- Last wheel of the gearbox that drives a toy's jaw, eyelids and neck. It must pass torque to a slipping clutch, so that a blocked head does no damage.
- Driving pinion: acetal, 8 teeth, module 0.5, shift +0.3, at 13.5 mm centres, 2.9 mm wide.
- Clutch: acetal, on a 4.4 mm hub that this wheel turns on. Its body is 1.5 mm thick. Three sprung noses, 120 degrees apart, reach a 6.5 mm radius and bend in to 6.05 mm as they slip.
- Chamber: 24.5 mm across and 3.0 mm deep, shared with the clutch.
- 110 rpm; 15 mN m running, 38 mN m at slip.
- Greased; 100,000 a year.

Wheel and clutch have to share 3.0 mm of depth, so the clutch goes inside the wheel. The wheel is 2.4 mm thick, with a 12.1 mm recess 1.5 mm deep that takes the clutch flush. A 0.9 mm web remains and turns on the hub in a 4.5 mm bore.

Centres of 13.5 mm need 54 teeth in all, so the wheel has 46. Its shift of -0.3 matches the pinion. It measures 23.8 mm over the tips and clears the chamber.

Twelve notches round the recess let the three noses drop in again every 30 degrees after a slip. They are 0.03 mm deeper than the noses, so the arms relax between slips.

PA6 is tough under the noses' knocks and runs well against acetal. At slip, the teeth carry 38 / 11.5 = 3.3 N, or about 8 MPa at the root with a form factor of 0.35. Teeth and notches mould in one half of the tool, which keeps them concentric.

CAD program (CadQuery, mm):

```python
"""Head output gear."""

import math
import cadquery as cq

PLAY = 0.2
MODULE = 0.5
PINION_TEETH = 8
SHIFT = 0.3
BACKLASH = 0.08
WHEEL_W = 2.4
CLUTCH_R = 6.05
CLUTCH_NOSE = 0.45
CLUTCH_HUB = 4.4
HEAD_BOX = dict(teeth=46)


def polar(start, length, angle):
    return start[0] + length * math.cos(math.radians(angle)), start[1] + length * math.sin(math.radians(angle))


def gear_outline(teeth, shift):
    """Involute teeth, 20 degrees, with one tooth on +X. A wheel's are thinner and a little longer, so that a mesh keeps a contact ratio over 1 at its full play."""
    pitch, wheel = MODULE * teeth / 2, teeth > PINION_TEETH
    base, tip, root = pitch * math.cos(math.radians(20)), pitch + MODULE * (1 + shift + 0.1 * wheel), pitch - MODULE * (1.25 - shift)
    involute = lambda r: math.tan(math.acos(min(base / r, 1))) - math.acos(min(base / r, 1))
    half = lambda r: math.degrees((math.pi / 2 + 2 * shift * math.tan(math.radians(20)) - wheel * BACKLASH / MODULE) / teeth + involute(pitch) - involute(r))
    on = lambda r, side, k: polar((0, 0), r, 360 * k / teeth + side * half(r))
    start = max(base, root)
    middle = (start + tip) / 2
    outline = cq.Workplane("XY").moveTo(*on(root, -1, 0))
    for k in range(teeth):
        if k > 0:
            outline = outline.lineTo(*on(root, -1, k))
        if root < base:
            outline = outline.lineTo(*on(base, -1, k))
        outline = (
            outline.threePointArc(on(middle, -1, k), on(tip, -1, k))
            .lineTo(*on(tip, 1, k))
            .threePointArc(on(middle, 1, k), on(start, 1, k))
        )
        if root < base:
            outline = outline.lineTo(*on(root, 1, k))
    return outline.close()


CLUTCH_WEB = 0.9


def clutch_nose(angle, grow=0.0):
    """A steep flank, about 65 degrees to the rim, takes the drive; a shallow one, under 25, lets go the other way."""
    tip = CLUTCH_R + CLUTCH_NOSE + grow
    corners = [(CLUTCH_R - 1.2, -9), (tip, 0), (tip, 2), (CLUTCH_R - 0.05, 18), (CLUTCH_R - 1.2, 17)]
    return [polar((0, 0), r, angle + turn) for r, turn in corners]


noses = cq.Workplane("XY", origin=(0, 0, CLUTCH_WEB))
for k in range(12):
    noses = noses.polyline(clutch_nose(30 * k, 0.03)).close()
noses = noses.extrude(WHEEL_W)

pocket = cq.Workplane("XY", origin=(0, 0, CLUTCH_WEB)).circle(CLUTCH_R).extrude(WHEEL_W).union(noses)

result = (
    gear_outline(HEAD_BOX["teeth"], -SHIFT)
    .extrude(WHEEL_W)
    .cut(pocket)
    .faces("<Z")
    .workplane(origin=(0, 0, 0))
    .hole(CLUTCH_HUB + PLAY / 2)
)
```
